We need a removable cover under the left wheel arm of a floor robot, 30,000 a year. Datum: the floor under the body's centre, x aft, y outward to the left, z up.

The belly is at z 12. Its opening, less a 0.2 mm seam, has corners (-76.5, 113), (-49, 113), (-49, 104), (1.5, 104), (1.5, 118), (-17, 118), (-17, 137), (-28.5, 137), (-28.5, 153.5), (-42.5, 153.5), (-55, 142.8), (-63.2, 134.4), (-76.5, 126.7). Two of them are rounded: (-76.5, 113) to radius 4 and (1.5, 104) to radius 2.

The arm's pivot, up to radius 14, swings about x -30, z 23. Between y 110.3 and 115 its radius is 13.7, and there you carry it from below, with under 2 N when the robot is lifted. A side brush at (-89, 104.5) needs a dish: radius 33 at z 12, radius 24 at z 14.5. Bosses for 2.6 mm screws end at (-66, 117) z 16.6, and at (-48, 142) and (-4, 112) z 14. A 7 x 11 mm magnetic sensor sits inside at (-53, 127). Keep 5 mm off the floor.

The pivot reaches down to z 9, below the belly, so a flat plate cannot close this opening. I take a 2 mm plate, flush at z 12, and let a round trough bulge out of it: radius 14.2 inside, 0.2 mm clear of the arm, and 16 outside. Its lowest point is at z 7.

Over the short length where the arm needs support, the trough is filled up to radius 13.8 and forms the lower part of a journal. The load is small, so plain ABS will do, and one moulding holds plate, trough, journal and brush dish.

The dish keeps a 2 mm wall by stepping inward. There a 7.4 mm boss reaches up to the higher screw post. All three screw heads sit on 1.4 mm of plastic. The sensor is bonded inside, because a magnetic field passes through the plate; three recesses 0.6 mm deep lie under it.

The model, in CadQuery:

```python
"""Left wheel cover. Here y points to the right: the right-hand cover is drawn first, then mirrored to negative y."""

from math import radians, tan
import cadquery as cq

WALL, LEAST_DRAFT = 2, 0.55
BELLY = 12  # underside of the chassis
FLOOR = BELLY + WALL
CLEAR = {2.2: 2.4, 2.6: 2.9}
CLIFF = (60, 155)  # bearing, radius
BRUSH_AT = (-89, 104.5)
DISH_R = 33
DISH_DEPTH = 2.5
PIVOT = (-30, 23)
ARM_Y = 137.5
SLEEVE_R = 14
SLEEVE_L = 29
COVER = ((-76.5, 113), (-49, 113), (-49, 104), (1.5, 104), (1.5, 118), (-17, 118), (-17, 137), (-28.5, 137), (-28.5, 153.5),
         (-42.5, 153.5), (-55, 142.8), (-63.2, 134.4), (-76.5, 126.7))
COVER_SCREWS = ((-66, 117, 16.6), (-48, 142, FLOOR), (-4, 112, FLOOR))  # x, y, underside of the boss
JOURNAL_R = 13.8
JOURNAL_Y = (ARM_Y - SLEEVE_L + 1.8, 115)
TAPE_SENSOR = (-53, 127)


def slope(angle):
    return tan(radians(angle))


def cover_slab(z0, z1):
    """The outline of the cover from z0 to z1, with its two rounded corners."""
    middle = (z0 + z1) / 2
    return (
        cq.Workplane("XY", origin=(0, 0, z0)).polyline(COVER).close().extrude(z1 - z0)
        .edges(cq.selectors.NearestToPointSelector((-76.5, 113, middle))).fillet(4)
        .edges(cq.selectors.NearestToPointSelector((1.5, 104, middle))).fillet(2)
    )


def bore(at, d, z0, z1):
    return cq.Workplane("XY", origin=(at[0], at[1], z0)).circle(d / 2).extrude(z1 - z0)


def rod(y0, y1, d):
    """A cylinder along y on the arm's pivot."""
    return cq.Workplane("XZ", origin=(PIVOT[0], y0, PIVOT[1])).circle(d / 2).extrude(y0 - y1)


def dish(lift=0.0):
    deep = BELLY + DISH_DEPTH + lift
    hollow = (
        cq.Workplane("XZ")
        .polyline([(0, 8), (DISH_R + 3.6, 8), (DISH_R + 3.6, BELLY - 1 + lift), (DISH_R - 9, deep), (0, deep)])
        .close()
        .revolve(360, (0, 0), (0, 1))
        .translate((BRUSH_AT[0], BRUSH_AT[1], 0))
    )
    inset = lift * 0.8
    block = (
        cq.Workplane("XY", origin=(CLIFF[1] + (25 - 6.6) / 2, 0, 7))
        .rect(31.6 - 2 * inset, 25.2 - 2 * inset)
        .extrude(13)
        .edges("|Z").fillet(2 - inset)
        .rotate((0, 0, 0), (0, 0, 1), 180 - CLIFF[0])
    )
    return hollow.cut(block)


def sleeve_outline(inset):
    return [(-49, 104 + inset), (-17, 104 + inset), (-17, 137 - inset), (-28.5 - inset, 137 - inset),
            (-28.5 - inset, 153.5 - inset), (-49, 153.5 - inset)]


def make_right_wheel_cover():
    x, z = PIVOT

    # half-round housing of the sleeve, drafted toward its underside
    sleeve = (
        cq.Workplane("XY")
        .polyline(sleeve_outline(0.2)).close()
        .workplane(offset=BELLY + 1)
        .polyline(sleeve_outline(0.2 - (BELLY + 1) * slope(0.7))).close()
        .loft(ruled=True)
        .intersect(rod(104, 154, 2 * SLEEVE_R + 4))
    )
    cover = (
        cover_slab(BELLY, FLOOR)
        .union(sleeve)
        .union(dish(WALL).intersect(cover_slab(BELLY + 1, 20)))
        .cut(dish())
        .cut(rod(105.8, 155, 2 * SLEEVE_R + 0.4))
    )

    # the lower part of the arm's journal
    bottom = z - SLEEVE_R - 1
    length = JOURNAL_Y[1] - JOURNAL_Y[0]
    inset = (FLOOR - bottom) * slope(LEAST_DRAFT)
    journal = (
        cq.Workplane("XY", origin=(x, sum(JOURNAL_Y) / 2, bottom))
        .rect(24, length)
        .workplane(offset=FLOOR - bottom)
        .rect(24 - 2 * inset, length - 2 * inset)
        .loft(ruled=True)
        .intersect(rod(105, 120, 2 * SLEEVE_R + 2))
        .cut(rod(105, 120, 2 * JOURNAL_R))
    )
    cover = cover.union(journal)

    cover = cover.union(bore(COVER_SCREWS[0], 7.4, BELLY + 2.6, COVER_SCREWS[0][2]))
    for at in COVER_SCREWS:
        cover = cover.cut(bore(at, CLEAR[2.6], 10, 18)).cut(bore(at, 5.4, 10, at[2] - 1.4))

    # blind recesses under the magnetic sensor
    recesses = (
        cq.Workplane("XY", origin=(TAPE_SENSOR[0], TAPE_SENSOR[1], BELLY))
        .rarray(1, 5.5, 1, 3)
        .rect(7, 4.3)
        .extrude(0.6)
    )
    return cover.cut(recesses)


right_hand_piece = make_right_wheel_cover()

result = right_hand_piece.mirror("XZ")
```
